- Carries brake torque, 1,625 Nm, from a worm to a camshaft; turns slowly as linings wear.
- Datum: camshaft axis at the worm wheel's mid-plane, z away from the brake, toward the adjuster's cover.
- Camshaft: spline DIN 5480, 42 x 1.5 x 30 x 26, entering from -z.
- Worm: axis 41.5 mm away at z 0; one right-hand start, lead 7.5 mm, reference diameter 25.7 mm, tips 29.95 mm, flanks 25 degrees, thread 3.55 mm thick at the reference diameter.
- Housing: 64 mm bore, which must carry about 51 kN from the wheel: 44 kN along the worm's axis (56.7 kN of tooth force less the lever's 12.5 kN, which the camshaft takes) and, square to it, the 26 kN that pushes worm and wheel apart.
- End walls at z -17.0 and +17.1, open to 44.5 and 45.5 mm. Each has a recess of 51.6 mm, 1.3 and 1.2 mm deep, for an O-ring 46.2 x 1.8.
- Grease inside, salt water outside.
- 100,000 a year.

Worm and centre distance leave a reference diameter of 2 x 41.5 - 25.7 = 57.3 mm, which is 24 teeth at this lead. The tooth force is 1,625 / 0.02865 = 56.7 kN. That calls for case-hardened 16MnCr5: a forged ring, turned, broached, toothed, carburised and ground.

The teeth are throated and wrap the worm by about 50 degrees to each side, which lengthens the contact. Beyond them a land of about 4 mm at each end, 63.95 mm across, runs in the bore and takes the 51 kN. That is 51,000 / (2 x 4 x 64) = 100 N/mm², which the housing's ductile iron bears.

Between tooth roots and spline 4.6 mm of metal remain. The roots are estimated near their static limit, so a load test must confirm them.

The spline is 21.8 mm long, with a 43 mm recess to guide the camshaft in. A 46.8 mm nose at each end holds its O-ring, which is squeezed from 1.8 to 1.4 mm.

CAD program (CadQuery, mm):

```python
"""Worm wheel."""

from math import acos, cos, degrees, pi, radians, sin, tan
import cadquery as cq

CENTRES = 41.5
BORE_D = 64
LEAD, TEETH, PRESSURE, BACKLASH = 7.5, 24, 25, 0.4  # one start
MODULE = LEAD / pi
WHEEL_D, WORM_D = MODULE * TEETH, 2 * CENTRES - MODULE * TEETH
WHEEL_H, ROOT_FILLET, WRAP_ANGLE = 33.8, 1, 55  # the gaps are drawn to this angle to each side of the worm, and run out at the rim just before it
SPLINE_M, SPLINE_N, SPLINE_ROOT, SPLINE_GAP = 1.5, 26, 42.3, 3.15  # DIN 5480 N42 x 1.5 x 30 x 26
RECESS_D, RECESS_H = 43, 9  # lead-in for the camshaft, at the back
NOSE_D = 46.8
NOSE_H = 1.2
PLAY = 0.05


def polar(r, angle):
    return r * cos(radians(angle)), r * sin(radians(angle))


def toothed(count, pitch_d, root_d, tip_d, thick, pressure=20):
    """An involute outline with a tooth on the x axis."""
    base = pitch_d * cos(radians(pressure))
    involute = lambda d: tan(a := acos(base / d)) - a
    flank = [(d / 2, degrees(thick / pitch_d + involute(pitch_d) - involute(d))) for d in (root_d, (root_d + tip_d) / 2, tip_d)]
    (root, root_half), (middle, middle_half), (tip, tip_half) = flank
    outline = cq.Workplane("XY").moveTo(*polar(root, -root_half))
    for at in (360 * k / count for k in range(count)):
        outline = (
            outline.threePointArc(polar(middle, at - middle_half), polar(tip, at - tip_half))
            .threePointArc(polar(tip, at), polar(tip, at + tip_half))
            .threePointArc(polar(middle, at + middle_half), polar(root, at + root_half))
            .threePointArc(polar(root, at + 180 / count), polar(root, at + 360 / count - root_half))
        )
    return outline.close()


def spline():
    pitch_d = SPLINE_M * SPLINE_N
    return toothed(SPLINE_N, pitch_d, pitch_d, SPLINE_ROOT, SPLINE_GAP, 30)


def meshing(r, w, lean, turn):
    """The point of the wheel that meets the worm's thread at radius r, w off the thread's middle, turn radians out of the wheel's plane. lean tilts the thread's normal toward the worm's axis."""
    rise, near = LEAD / (2 * pi), r * cos(turn)
    along = (near - WORM_D / 2) * sin(lean) / (cos(lean) * cos(turn) + rise / r * sin(lean) * sin(turn))
    x, a = CENTRES - near, (w + rise * turn - along) / (WHEEL_D / 2)
    return cq.Vector(x * cos(a) - along * sin(a), x * sin(a) + along * cos(a), r * sin(turn))


FLANK = radians(90 - PRESSURE)
FILLET_AT = WORM_D / 2 + ((LEAD + BACKLASH) / 4 * sin(FLANK) - ROOT_FILLET) / cos(FLANK)  # the centre of the round root, from the worm's axis


def tooth_gap():
    """The face of one gap, on the x axis: the envelope of the worm's thread, with backlash and a round root."""
    rows = []
    for turn in (radians(WRAP_ANGLE * k / 8) for k in range(-8, 9)):
        root = [(FILLET_AT + ROOT_FILLET * cos(a), ROOT_FILLET * sin(a), a) for a in (FLANK * k / 3 for k in range(3, -4, -1))]
        deep = root[0][0] - min((CENTRES - BORE_D / 2) / cos(turn), FILLET_AT - 0.5)
        side = [(root[0][0] - deep * k / 6, root[0][1] + deep * k / 6 / tan(FLANK), FLANK) for k in range(6, 0, -1)]
        points = [meshing(*point, turn) for point in side + root + [(r, -w, -a) for r, w, a in side[::-1]]]
        rows.append(cq.Wire.assembleEdges([cq.Edge.makeSpline(points, parameters=list(range(len(points))))]))
    return cq.Solid.makeLoft(rows).Faces()[0]


WHEEL_R, THROAT_R = (BORE_D - PLAY) / 2, WORM_D / 2 - MODULE
WHEEL_END = [(RECESS_D / 2, NOSE_H), (NOSE_D / 2 - 0.3, NOSE_H), (NOSE_D / 2, NOSE_H - 0.3), (NOSE_D / 2, 0), (WHEEL_R - 0.4, 0), (WHEEL_R, -0.4)]
WHEEL_BORE = [(RECESS_D / 2, RECESS_H - WHEEL_H / 2), (SPLINE_M * SPLINE_N / 2, RECESS_H + 2 - WHEEL_H / 2), (SPLINE_M * SPLINE_N / 2, WHEEL_H / 2 - 1), (RECESS_D / 2, WHEEL_H / 2)]

front = [(r, WHEEL_H / 2 + z) for r, z in WHEEL_END]
gap = cq.Workplane(obj=cq.Solid.extrudeLinear(tooth_gap(), cq.Vector(10, 0, 0))).intersect(
    cq.Workplane("XY").cylinder(WHEEL_H, WHEEL_R + 0.1)
)
wheel = (
    cq.Workplane("XZ")
    .polyline(front + [(r, -z) for r, z in front[::-1]] + WHEEL_BORE)
    .close()
    .revolve()
    .cut(cq.Workplane(obj=cq.Solid.makeTorus(CENTRES, THROAT_R)))
    .cut(spline().extrude(WHEEL_H, both=True))
)
for k in range(TEETH):
    wheel = wheel.cut(gap.rotate((0, 0, 0), (0, 0, 1), 360 * k / TEETH))

result = wheel
```
